A bevel pinion in a robot's wrist runs on two sealed ball bearings, 20 × 32 × 7 mm, whose outer faces are 90 mm apart. This piece sits between their inner rings on the pinion's 20 mm shank, and keeps them at that distance while a snap ring holds the stack together. It turns with the shank at up to 5,900 rpm, inside a 32 mm bore. The inner rings' shoulders are 23.8 mm across; nothing may touch the seals or outer rings. The gear pushes along the shaft with about 75 N at most. Twenty are made a year.

The length follows from the bearings: 90 - 2 × 7 = 76 mm. What I can choose is the section and the steel.

A plain sleeve turned from C45 bar is enough. Its outside is 23.5 mm, just under the inner rings' 23.8 mm shoulders, so it bears on nearly their full width and stays off the seals. The bore is 20.05 mm: it slides on by hand, yet is centred closely enough to run smoothly at speed.

That leaves a wall of 1.7 mm and 118 mm² of steel. Under 75 N the stress is below 1 MPa, so the sleeve doesn't shorten noticeably and the gear mesh stays where it was set. Both ends must be faced square, because a leaning face would tilt the rings. The outer edges are broken by 0.2 mm, which takes little from the bearing faces.

The part in CadQuery (millimetres):

```python
"""Pinion spacer."""

import cadquery as cq

BEARINGS = {"6804": (20, 32, 7)}
SLIP = 0.05  # added to the bore's diameter, so that the sleeve slides on
A4_FACE_X = -165
A4_GEAR = dict(reach=30)
BEVEL_PINION = dict(hub=41)
SHIM = 1
NECK_REAR = A4_FACE_X + A4_GEAR["reach"]
NECK_SPIGOT = 3
PINION_REAR_X = NECK_REAR + NECK_SPIGOT + SHIM


def sleeve(outside, inside, length, edge=0.5):
    """A turned sleeve on z = 0, with broken outer edges."""
    return (
        cq.Workplane("XY")
        .circle(outside / 2)
        .extrude(length)
        .edges("%CIRCLE")
        .chamfer(edge)
        .faces(">Z")
        .workplane()
        .hole(inside)
    )


def make_pinion_spacer():
    bore, _, width = BEARINGS["6804"]
    return sleeve(23.5, bore + SLIP, -BEVEL_PINION["hub"] - PINION_REAR_X - 2 * width, 0.2)


result = make_pinion_spacer()
```
